- Closes the battery bay under an 87 g toy quadcopter, carries its 6 g camera, and swings down 100 degrees by hand.
- Datum: middle of the hinge axis; x across, y astern, z up, in mm.
- Hinge: two 1.0 pins on the axis, free from x = 6.85 to 10.15 on each side; the shell's knuckles begin at ±10.15.
- Shell: flat belly at z 0.55. Bay opening 20.8 wide, y 4.5 to 37.3; behind it a plug pocket 25 wide, to y 43.7. The belly is also open 14 wide between bay and pocket, 9.5 wide from the pocket to the latch, and 20.3 wide between the knuckles, there from y -3.8 to 2.8 and up to z 2.8.
- Latch: a springy hook on the shell, 7.5 wide, top face at z -1.4, from y 44.65 to its upright at 45.5.
- Battery underside at z 3.05. A 2 mm foam pad, 15 x 25, goes between and is squeezed by 0.5; it pushes with 1.1 N.
- Camera neck: 14.4 x 10.4, centred at y 4.6, top at z -1.35; two 1.4 screws at x ±5, y 7.8. Its 4.0 x 2.7 plug passes through.
- 200,000 a year.

The door is pressed down by the pad and pulled down by the camera, so it needs a stiff floor and a latch edge that cannot slip. I mould it in ABS, with two slides for the hinge bores.

The floor is 1.05 mm thick. Three 1 mm ribs stiffen it and rise to z 1.55, which leaves 1.5 mm for the 2 mm pad. Collars round the two camera screws rise to the same height and keep the heads off the battery.

A 20 mm tab fits between the knuckles with 0.15 mm a side. Its bores are 1.2 mm, free on the 1.0 mm pins. At the tail the edge over the hook is square and overlaps it by 0.7 mm, so a downward load cannot cam the hook open. Two ears stand 1 mm below the door as finger grips. A slot of 4.8 x 3.4 mm passes the camera's plug.

The model, in CadQuery:

```python
"""Battery door, drawn where it sits in the craft: the middle of the hinge axis, the brief's datum, is at (0, -22.4, 44.75)."""

import math
import cadquery as cq

WALL = 1
RIB = 1
DRAFT = 1.0
BELLY_Z = 45.3  # the flat that the door closes on
CLEARANCE = 1.6
HEAD_WELL = 3
WELL_D = 5
CELL_T = 8
CELL_FRONT = -17.5
CELL_GAP = 0.4
BAY_FRONT = CELL_FRONT - CELL_GAP
POCKET_REAR = 21.3
STRAP_Z = 55.8
CELL_Z = STRAP_Z - CELL_T
PAD_T = 2
PAD_SQUEEZE = 0.5
CAMERA_Y = -17.8
CAMERA_SCREW_X = 5
CAMERA_SCREW_Z = -3.2
DOOR_Z = 43.4
DOOR_FLOOR_Z = DOOR_Z + 1.05
DOOR_OUTLINE = ((14.8, -20.9), (17.8, -14), (15, -4), (15, 24.6))  # the left half, from the hinge to the tail
DOOR_BEVEL, DOOR_CORNER = 1.4, 3
DOOR_TAB_W, DOOR_TAB_Y, DOOR_TAB_R = 20, -24, 2.65  # the tab at the nose; its top is round about the hinge
DOOR_EAR_X, DOOR_EAR_Y, DOOR_EAR_W, DOOR_EAR_Z = 12, 22.4, 2.6, 42.4  # finger grips
DOOR_RIB_XS, DOOR_RIB_TOP = (-6, 0, 6), CELL_Z + PAD_SQUEEZE - PAD_T
HINGE_Y = -22.4
HINGE_Z = 44.75
HINGE_GAP = 0.15
KNUCKLE_R = 1.35
KNUCKLE_L = 2.7
HINGE_PIN_L = 6
HINGE_BORE = 1.2
KNUCKLE_X = DOOR_TAB_W / 2 + HINGE_GAP  # the inner faces of the shell's two knuckles
HINGE_PIN_X = KNUCKLE_X + KNUCKLE_L - HINGE_PIN_L
LATCH_W = 7.5
LATCH_Y = 23.1
LATCH_HOOK = 0.7
KEEPER_Y = LATCH_Y - HINGE_GAP  # the door's edge over the hook


def lean(height, degrees=DRAFT):
    return height * math.tan(math.radians(degrees))


def pin(x, y, d, root, tip):
    """A drafted round, d across at the height tip and wider toward root."""
    length = abs(tip - root)
    return cq.Workplane(
        obj=cq.Solid.makeCone(
            d / 2 + lean(length), d / 2, length, cq.Vector(x, y, root), cq.Vector(0, 0, tip - root)
        )
    )


def pad(x, y, length, width, root, tip, draft=DRAFT, corner=0):
    """A drafted block, length by width at the height tip and larger toward root."""
    grow = lean(abs(tip - root), draft)
    sections = []
    for z, more in ((root, grow), (tip, 0)):
        section = cq.Sketch().rect(length + 2 * more, width + 2 * more)
        if corner:
            section = section.vertices().fillet(corner + more)
        sections.append(section.moved(cq.Location(cq.Vector(x, y, z))))
    return cq.Workplane("XY").placeSketch(*sections).loft(ruled=True)


def hinge_holes(d, start, end):
    """Two rounds on the door's hinge line, from start to end on each side."""
    return (
        cq.Workplane("YZ", origin=(start, HINGE_Y, HINGE_Z))
        .circle(d / 2)
        .extrude(end - start)
        .mirror("YZ", union=True)
    )


HOOK_Y = KEEPER_Y - LATCH_HOOK


def door_outline(z, less=0):
    points = [*DOOR_OUTLINE, *[(-x, y) for x, y in DOOR_OUTLINE[::-1]]]
    plan = cq.Wire.makePolygon([cq.Vector(x, y, z) for x, y in points], close=True)
    if less:
        plan = plan.offset2D(-less, "intersection")[0]
    return plan.fillet2D(DOOR_CORNER - less, plan.Vertices())


def door_room():
    """The hollow of the door; it runs on into the tab."""
    floor, front = DOOR_FLOOR_Z, DOOR_TAB_Y + RIB + 0.1
    room = cq.Solid.makeLoft([door_outline(floor, DOOR_BEVEL + 0.5), door_outline(BELLY_Z, 1.3)], True)
    return cq.Workplane(obj=room).union(
        pad(0, (front + BAY_FRONT) / 2, 2 * (HINGE_PIN_X - 1.3), BAY_FRONT - front, BELLY_Z, floor, 2)
    )


def crest(y):
    return (y, HINGE_Z + math.sqrt(DOOR_TAB_R ** 2 - (y - HINGE_Y) ** 2))


floor, rim_z, tab_back = DOOR_FLOOR_Z, BELLY_Z - 0.6, DOOR_TAB_Y + RIB
screw_y, knuckle_top = CAMERA_Y - CAMERA_SCREW_Z, HINGE_Z + KNUCKLE_R + 0.1
screws = [(x, screw_y) for x in (CAMERA_SCREW_X, -CAMERA_SCREW_X)]

# the tab at the nose
tab = (
    cq.Workplane("YZ")
    .moveTo(*crest(DOOR_TAB_Y + 0.05))
    .threePointArc(crest(DOOR_TAB_Y + RIB / 2), crest(tab_back))
    .lineTo(tab_back + 0.05, BELLY_Z)
    .lineTo(BAY_FRONT, BELLY_Z)
    .lineTo(BAY_FRONT, DOOR_Z)
    .lineTo(DOOR_TAB_Y + DOOR_BEVEL, DOOR_Z)
    .lineTo(DOOR_TAB_Y, rim_z)
    .lineTo(DOOR_TAB_Y, BELLY_Z)
    .close()
    .extrude(DOOR_TAB_W / 2, both=True)
)

door = cq.Workplane(
    obj=cq.Solid.makeLoft([door_outline(DOOR_Z, DOOR_BEVEL), door_outline(rim_z), door_outline(BELLY_Z)], True)
)
door = door.union(tab).cut(door_room())

knuckle_l = DOOR_TAB_W / 2 - HINGE_PIN_X + 1
for side in (1, -1):
    door = door.union(
        pad(side * (DOOR_TAB_W - knuckle_l) / 2, HINGE_Y, knuckle_l, 2 * KNUCKLE_R, BELLY_Z, knuckle_top, 0)
    )
door = door.cut(hinge_holes(HINGE_BORE, HINGE_PIN_X - 0.3, KNUCKLE_X))

for side in (1, -1):
    door = door.union(pad(side * DOOR_EAR_X, DOOR_EAR_Y, DOOR_EAR_W, DOOR_EAR_W, floor, DOOR_EAR_Z, 2, 0.8))

door = door.union(pad(0, KEEPER_Y - 0.5, LATCH_W + 2 * WALL, 2.4, BELLY_Z, DOOR_Z))  # a square edge for the latch
door = door.cut(pad(0, KEEPER_Y + 2, LATCH_W + 0.4, 4, DOOR_Z, BELLY_Z, 0))

for x in DOOR_RIB_XS:  # they stiffen the door and carry the pad; the middle one runs on to the latch
    start, end = screw_y + 1.8, POCKET_REAR - 0.8 if x else HOOK_Y - 0.3
    door = door.union(pad(x, (start + end) / 2, RIB, end - start, floor, DOOR_RIB_TOP))

for x, y in screws:  # collars keep the cell off the screws' heads
    door = door.union(pin(x, y, WELL_D + 0.2, floor, DOOR_RIB_TOP))
door = (
    door.copyWorkplane(cq.Workplane("XY", origin=(0, 0, DOOR_RIB_TOP)))
    .pushPoints(screws)
    .cboreHole(CLEARANCE, HEAD_WELL, DOOR_RIB_TOP - floor, 4 * WALL)
)

door = door.cut(pad(0, CAMERA_Y + 2.2, 4.8, 3.4, DOOR_Z, floor, 1, 0.5))  # the camera's plug passes

result = door
```
